We need the pinion that turns the base axis of a heavy robot. It sits on a servomotor's shaft, which points down: 34 N m continuous, 90 N m peak, 4500 rpm.

Measure everything down from the motor's mounting face. The motor's centring rim takes the first 3 mm. The shaft is 35 mm in diameter and ends at 58 mm. Its key is 10 mm wide, stands 3 mm proud and runs from 8 to 56 mm.

The mating gear has 104 teeth, module 2.5, 20 degrees, and lies between 29 and 54 mm. Its axis is 162.5 mm from the shaft's. The pinion goes in with the motor through an 80 mm hole, and runs in oil. Make 300 a year.

The centre distance fixes the teeth: 2 x 162.5 / 2.5 - 104 = 26. The tips are then 70 mm across and pass the 80 mm hole with 5 mm all round.

The teeth are 29 mm wide and overlap the gear by 2 mm at each side, so small errors in height cost no contact. At 90 N m the tooth force is 90 / 0.0325 = 2770 N, or about 130 MPa at the root over the gear's 25 mm. Case-hardened 16MnCr5 carries that and resists wear. The blank is turned, hobbed, then hardened. That isn't enough: at 4500 rpm the teeth run at 15 m/s, and the quench warps bore and flanks. The bore must be ground to size after it, and then the flanks, for which the hob leaves 0.1 mm on each. The shop has no machine for the flanks, so they go out to a firm that grinds gears.

Above the teeth a 52 mm hub brings the length to 52 mm and ends 1 mm short of the motor's rim. The keyway runs right through and clears the key's top by 0.3 mm. An M6 set screw through the 8.5 mm hub wall, square to the key, stops the pinion from sliding.

CAD program (CadQuery, mm):

```python
"""J1 pinion. z = 0 is its lower end, 56 mm below the motor's mounting face; z runs up toward the motor."""

import math
import cadquery as cq

LEAD = 0.5  # lead-in chamfer
BACKLASH = 0.08  # of this pinion
KEYS = {35: (10, 8, 5)}  # DIN 6885 width, height and depth by shaft

MOTOR_SHAFT, MOTOR_SHAFT_LENGTH = 35, 58  # 34 N m, 90 N m peak, 4500 rpm
PILOT_HEIGHT = 3
J1_MODULE = 2.5
J1_TEETH = (26, 104)
J1_GEAR_W = 25
INPUT_HUB_D = 52
HUB_SCREW_Z = 41
HUB_SCREW = 6


def polar(r, angle):
    return r * math.cos(math.radians(angle)), r * math.sin(math.radians(angle))


def keyway_top(d):
    return d / 2 + KEYS[d][1] - KEYS[d][2] + 0.3


def tooth_gaps(m, z, width):
    """20 degree involute gaps to cut from a blank; a tooth stands on +x."""
    pitch_r, root_r, out_r = m * z / 2, m * (z / 2 - 1.25), m * (z / 2 + 1.2)
    base_r = pitch_r * math.cos(math.radians(20))

    def involute(r):
        a = math.acos(min(base_r / r, 1))
        return math.tan(a) - a

    def half_gap(r):
        return math.degrees((math.pi * m / 2 + BACKLASH) / (2 * pitch_r) - involute(pitch_r) + involute(r))

    radii = [base_r + (out_r - base_r) * k / 4 for k in range(5)]
    left = [polar(r, half_gap(r)) for r in radii]
    right = [polar(r, -half_gap(r)) for r in radii]
    gap = (
        cq.Workplane("XY")
        .moveTo(*polar(root_r, -half_gap(root_r)))
        .lineTo(*right[0])
        .spline(right[1:], includeCurrent=True)
        .lineTo(*left[-1])
        .spline(left[-2::-1], includeCurrent=True)
        .lineTo(*polar(root_r, half_gap(root_r)))
        .close()
        .extrude(width)
        .val()
    )
    return cq.Workplane("XY").polarArray(0, 180 / z, 360, z).eachpoint(lambda place: gap.moved(place))


J1_PINION_TEETH_W = J1_GEAR_W + 4
J1_PINION_LENGTH = MOTOR_SHAFT_LENGTH - PILOT_HEIGHT - 3

tip_r = J1_MODULE * (J1_TEETH[0] + 2) / 2
hub_r = INPUT_HUB_D / 2
bore_r = MOTOR_SHAFT / 2

pinion = (
    cq.Workplane("XZ")
    .polyline([
        (tip_r - LEAD, 0),
        (tip_r, LEAD),
        (tip_r, J1_PINION_TEETH_W - LEAD),
        (tip_r - LEAD, J1_PINION_TEETH_W),
        (hub_r, J1_PINION_TEETH_W),
        (hub_r, J1_PINION_LENGTH - LEAD),
        (hub_r - LEAD, J1_PINION_LENGTH),
        (bore_r + LEAD, J1_PINION_LENGTH),
        (bore_r, J1_PINION_LENGTH - LEAD),
        (bore_r, LEAD),
        (bore_r + LEAD, 0),
    ])
    .close()
    .revolve(360, (0, 0, 0), (0, 1, 0))
)

keyway = cq.Workplane("XY").box(
    keyway_top(MOTOR_SHAFT), KEYS[MOTOR_SHAFT][0], J1_PINION_LENGTH, centered=(False, True, False)
)
hub_screw_hole = (
    cq.Workplane("XZ", origin=(0, 0, HUB_SCREW_Z)).circle(HUB_SCREW / 2).extrude(-INPUT_HUB_D)
)  # square to the key

result = (
    pinion
    .cut(keyway)
    .cut(hub_screw_hole)
    .cut(tooth_gaps(J1_MODULE, J1_TEETH[0], J1_PINION_TEETH_W))
)
```
